In a microplate reader, this part takes a plate (85.48 mm wide, 127.76 mm long, up to 250 g) out through a 116 mm wide opening, where a hand or gripper loads it from above, and back under optics that read from both sides. From the plate's middle, with y to the rear, a ball runner with four M3 threads in a 20 mm square sits at (88, 130), 10 mm below the plate's seat; a belt clamp is screwed on from above and a sensor flag from below at (106, 128) and (106, 148), a sprung lever that pushes the plate's rear right corner diagonally forward pivots at (18, 86) and hooks its spring in at (13.5, 101), a 20 x 10 mm trough stands at (-32, 86) and an M4 shipping bolt passes at (-42, -68). The front edge pushes a sprung door open by two ribs at x = -49 and 49, which then slide along the underside. Everything ahead of y = 98 goes through the opening, wells up to 67.5 x 103.5 mm apart need light from below, and 1,200 a year get wiped with ethanol.

The plate must be held by its rim only, and the guide can't lie under it. So this is a 10 mm frame with an arm to the runner at the side. The arm begins at y = 108 and never enters the opening; the front is 108 mm wide and has 4 mm free on each side.

The window is 79 x 121.2 mm, at least 5 mm beyond the outer wells' centres. It leaves a 3.6 mm ledge under the plate's skirt.

Eight posts, 5 mm high with 1 mm chamfers, form a nest of 86.2 x 128.4 mm. Any standard plate drops in, and the lever takes up the play. The corners stay open for the lever, and 74 mm of each long side for fingers or a gripper.

The trough's pocket is 22 x 12 mm with 3 mm corners, which a square trough clears by 0.17 mm when centred. Corners of 5.5 mm, like the window's, would only pass a trough whose own corners are rounded by 2.1 mm or more; a square one would strike them by 0.9 mm.

Milled 6061 gives ledge, posts and runner face in one stiff piece. A full plate puts at most 2.5 x 118 / 133 mm³ = 2.2 MPa into the 8 mm neck before the arm. Black anodising cuts stray light and stands the wiping.

The model, in CadQuery:

```python
"""Carrier."""

import cadquery as cq

CLEAR = {3: 3.4, 4: 4.5, 6: 6.6}
GUIDES = {12: (8, 13, 27, 45.4, 20, 20, 25), 9: (6.5, 10, 20, 28.9, 10, 15, 20)}  # MGN12H, MGN9C: rail, height, width, length, hole pitches
SINK_D = 6.5
CARRIER_SINK = 3
RAIL_X = 88
RUNNER_Y = 130
Y_BELT_X = 116
CLAMP_REACH = 10
CLAMP_HOLES = [(-10, 0), (10, 0)]
Y_CLAMP = (Y_BELT_X - CLAMP_REACH, 138)
NEST = (86.2, 128.4)
NEST_LEDGE = 3.6
POST_H = 5
LEAD_IN = 1
CARRIER_T, CARRIER_X, CARRIER_NOSE, ARM_X, ARM_Y = 10, 54, -74, 113, (108, 154)
POST_R = 2
END_POST = (24, 18)
SIDE_POST = (46, 18)
LEVER_AT = (18, 86)
LEVER_COIL_R = 4.5
LEVER_WIRE = 1
LEVER_LEG = 15
LEVER_HOOK = 3
LOCK_HOLE = (-42, -68)


def runner_holes(size):
    along, across = GUIDES[size][4:6]
    return [(x * along / 2, y * across / 2) for x in (-1, 1) for y in (-1, 1)]


def pad(x, y, z, r):
    """A rectangle between bounds with corners of radius r, extruded from z[0] to z[1]."""
    return (
        cq.Workplane("XY", origin=(sum(x) / 2, sum(y) / 2, z[0]))
        .rect(x[1] - x[0], y[1] - y[0])
        .extrude(z[1] - z[0])
        .edges("|Z")
        .fillet(r)
    )


def span(width, middle=0):
    return middle - width / 2, middle + width / 2


Y_CLAMP_FIXING = [(Y_CLAMP[0], Y_CLAMP[1] + y) for y, _ in CLAMP_HOLES]


def nest_posts():
    """Bounds of the eight posts that locate the plate's skirt; the middles of the long sides stay open for a gripper."""
    (x, y), both = (NEST[0] / 2, NEST[1] / 2), (-1, 1)
    ends = [(span(END_POST[1], u * END_POST[0]), span(8, v * (y + 4))) for u in both for v in both]
    return ends + [(span(8, u * (x + 4)), span(SIDE_POST[1], v * SIDE_POST[0])) for u in both for v in both]


def make_carrier():
    carrier = (
        cq.Workplane("XY")
        .polyline([
            (-CARRIER_X, CARRIER_NOSE), (CARRIER_X, CARRIER_NOSE), (CARRIER_X, ARM_Y[0]), (ARM_X, ARM_Y[0]), (ARM_X, ARM_Y[1]),
            (0, ARM_Y[1]), (-CARRIER_X, ARM_Y[0] - 8),
        ])
        .close()
        .extrude(CARRIER_T)
        .edges("|Z")
        .edges(cq.selectors.NearestToPointSelector((CARRIER_X, ARM_Y[0], CARRIER_T / 2)))
        .fillet(5.5)
        .faces("<Y")
        .edges("<Z")
        .chamfer(LEAD_IN)
        .cut(pad(span(NEST[0] - 2 * NEST_LEDGE), span(NEST[1] - 2 * NEST_LEDGE), (0, CARRIER_T), 5.5))
        .cut(pad(span(48, 24), span(36, 123), (0, CARRIER_T), 6))
    )
    for x, y in nest_posts():
        post = pad(x, y, (CARRIER_T, CARRIER_T + POST_H), POST_R).faces(">Z").edges().chamfer(LEAD_IN)
        carrier = carrier.union(post)
    carrier = carrier.cut(pad(span(22, -32), span(12, 86), (4, CARRIER_T), 3))  # pocket for a priming trough with square corners

    return (
        carrier.copyWorkplane(cq.Workplane("XY", origin=(0, 0, CARRIER_T)))
        .pushPoints([(LEVER_AT[0] - LEVER_COIL_R, LEVER_AT[1] + LEVER_LEG)])
        .hole(LEVER_WIRE + 0.5, LEVER_HOOK + 1)
        .pushPoints([LOCK_HOLE])
        .hole(CLEAR[4])
        .pushPoints(Y_CLAMP_FIXING + [LEVER_AT])
        .hole(3)
        .pushPoints([(RAIL_X + x, RUNNER_Y + y) for x, y in runner_holes(12)])
        .cboreHole(CLEAR[3], SINK_D, CARRIER_SINK)
    )


result = make_carrier()
```
